Close the back of an air cylinder's piston, 3,000 times a year. The datum is the floor of the piston's pocket.

The pocket is 20.2 mm wide, and its skirt, 22.1 mm outside, ends 2.6 mm above the floor. A magnet ring 20 x 14 x 1.5 lies on the floor and must stay in without being crushed. A guide ring 2.5 mm wide sits on the outside of the skirt, from the floor's level up, and must not slide off. The bore around it all is 25 mm, and metal must not touch it.

An M5 screw with a 10 mm washer passes through the middle and clamps this piece against the floor with 4 kN. Its rear face may stand no more than 3.5 mm from the datum. There a bumper strikes it between 12.5 and 19.5 mm diameter, with 1.8 kN. Switches outside the bore read the magnet.

The clamp force must reach the floor without passing through the magnet or the thin skirt. So a hub, 13.8 mm across and 1.6 mm long, goes through the magnet's hole and lands on the floor. It leaves the magnet 0.1 mm of axial room.

Behind the hub a 20.15 mm pilot centres the cap in the pocket. The rim is 24.5 mm across and 0.8 mm thick. It begins 2.7 mm from the floor, which keeps 0.1 mm off the skirt and gives the guide ring 0.2 mm of play. It also clears the bore by 0.25 mm a side.

The bumper strikes mostly outside the hub, so the plate there bends, with a lever of about 1.5 mm. It is 1.9 mm thick: 1,800 × 1.5 / (π × 13.8 × 1.9² / 6) = 104 MPa. Aluminium 6061-T6 takes that and doesn't shield the magnet. All its surfaces are round about one axis, so it is turned from bar.

The part in build123d (millimetres):

```python
"""Piston cap. End of the hub at z = 0, on the pocket's floor; heights above that floor run toward -Z. Behind the hub come the pilot that enters the piston's skirt, and the rear land."""

from build123d import *

STROKE = 30
DEAD_L = 39                     # ISO 21287 body length at no stroke
BODY_L = DEAD_L + STROKE
FRONT_T = 13
REAR_T = 11
BARREL_L = BODY_L - FRONT_T - REAR_T
LEAD = 0.3                      # lead-in chamfers
EDGE = 0.2                      # broken edges
SPIGOT_L = 2.5
BUMPER_PROUD = 1.2
PISTON_D = 24.5
PISTON_L = BARREL_L - STROKE - 2 * (SPIGOT_L + BUMPER_PROUD)    # with the cap
LAND = 0.8
SEAL_GROOVE_W = 2.5
SKIRT_AT = 2 * LAND + SEAL_GROOVE_W
CAP_L = PISTON_L - SKIRT_AT
MAGNET_D, MAGNET_ID, MAGNET_W = 20, 14, 1.5     # gives 5 mT in the switches' slots, outside the bore
POCKET_D = MAGNET_D + 0.2
CAP_PILOT_D = POCKET_D - 0.05
HUB_D, HUB_L = MAGNET_ID - 0.2, MAGNET_W + 0.1
PISTON_HOLE = 5.3


def half_section(points):
    """Half section of a round piece from (diameter, z) corners, to be revolved about Z."""
    with BuildSketch(Plane.XZ) as section:
        with BuildLine():
            Polyline([(d / 2, z) for d, z in points], close=True)
        make_face()
    return section.sketch


corners = [
    (PISTON_HOLE, 0), (HUB_D - 2 * LEAD, 0), (HUB_D, LEAD), (HUB_D, HUB_L),
    (CAP_PILOT_D - 2 * EDGE, HUB_L), (CAP_PILOT_D, HUB_L + EDGE), (CAP_PILOT_D, CAP_L - LAND),
    (PISTON_D, CAP_L - LAND), (PISTON_D, CAP_L - LEAD), (PISTON_D - 2 * LEAD, CAP_L), (PISTON_HOLE, CAP_L)]
with BuildPart() as part:
    revolve(half_section([(d, -z) for d, z in corners]), Axis.Z)

result = part.part
```
